Twelve lithium-ion cells, 18.4 mm in diameter and 65 mm long, stand in a grid of four by three at 20 mm pitch, and one of these parts holds them at each end. Four M3 pillars, 50 mm long, join the two parts at ±16 mm along the rows and ±36.5 mm across them, measured from the grid's centre. Nickel strips are spot-welded to both ends of the cells once they are held, so the cell ends must be reachable. At the plus end the can's rim, which is the minus pole, lies level with the cap and begins at 13 mm diameter. The pack weighs about half a kilogram in cells, is carried in any attitude, and slides into a housing with 102 mm clear bore. A cell may run hot or fail. Production takes 4,000 pieces a year.

Each piece must space the cells, insulate them and not feed a fire, so I mould it in flame-retardant PC-ABS V0. One shape serves both ends, turned round.

The pockets are 7.6 mm deep. With 50 mm pillars that puts the two pocket floors 65.2 mm apart, the length of a cell with the 0.2 mm insulating ring on its plus end. Each tapers from 18.74 mm at the mouth to 18.5 mm at the floor, which gives the mould its draft and centres the cell. Neighbouring pockets share a wall of at least 1.2 mm.

A lip 1.2 mm thick stops the cell, with a 14.4 mm opening through which the strip reaches it for welding. The strip is 12 mm wide, and a failing cell's gas gets out beside it, through a gap up to 1.2 mm wide. An opening small enough to cover the can's rim at the plus end would leave less than 0.5 mm there. With the lip alone, 0.7 mm of that rim would lie bare, 1.2 mm beneath a strip of the other pole, and a strip pressed in there would short the cell. So each plus end gets a self-adhesive insulating ring, 18 mm outside, 10 mm inside and 0.2 mm thick, before the cells go in. It sets the plus end 1.4 mm beneath the lip's outer face, so I ask the strips' designer for dimples 1.4 mm deep instead of 1.2; at the minus ends the strip then stands 0.2 mm off the lip. Four ears, 2 mm thick with 3.4 mm holes, sit level with the mouths and take the pillars. The corner pockets reach 47 mm from the centre, inside the housing's 51.

CAD program (build123d, mm):

```python
"""Cell holder."""

import functools
import math
from build123d import *

CLEAR = {2: 2.4, 2.5: 2.9, 3: 3.4, 4: 4.5}  # clearance holes
CORNERS = [(1, 1), (-1, 1), (-1, -1), (1, -1)]
TIE_X = 16
TIE_Y = 36.5
TIES = [(sx * TIE_X, sy * TIE_Y) for sx, sy in CORNERS]
CELL_D = 18.4
CELL_PITCH = 20
CELLS = [((i - 1.5) * CELL_PITCH, (j - 1) * CELL_PITCH) for j in range(3) for i in range(4)]
HOLDER_EAR, HOLDER_POCKET, HOLDER_LIP, HOLDER_WALL = 2, 7.6, 1.2, 1.4  # two pockets have room for a cell and the 0.2 insulating ring on its plus end
UP = (Align.CENTER, Align.CENTER, Align.MIN)


@functools.cache
def make_cell_holder():
    height = HOLDER_POCKET + HOLDER_LIP
    with BuildPart() as holder:
        with Locations(*CELLS):
            Cone(CELL_D / 2 + HOLDER_WALL + 0.5, CELL_D / 2 + HOLDER_WALL + 0.3, height, align=UP)
        with BuildSketch():
            for x, y in TIES:
                with Locations((x, y - math.copysign(5, y))):
                    SlotCenterToCenter(10, 9, rotation=90)
        extrude(amount=HOLDER_EAR)
        with Locations(*CELLS):
            Cone(CELL_D / 2 + 0.17, CELL_D / 2 + 0.05, HOLDER_POCKET, align=UP, mode=Mode.SUBTRACT)
            Cylinder(CELL_D / 2 - 2, height, align=UP, mode=Mode.SUBTRACT)
        with Locations(*TIES):
            Hole(CLEAR[3] / 2)
    return holder.part


result = make_cell_holder()
```
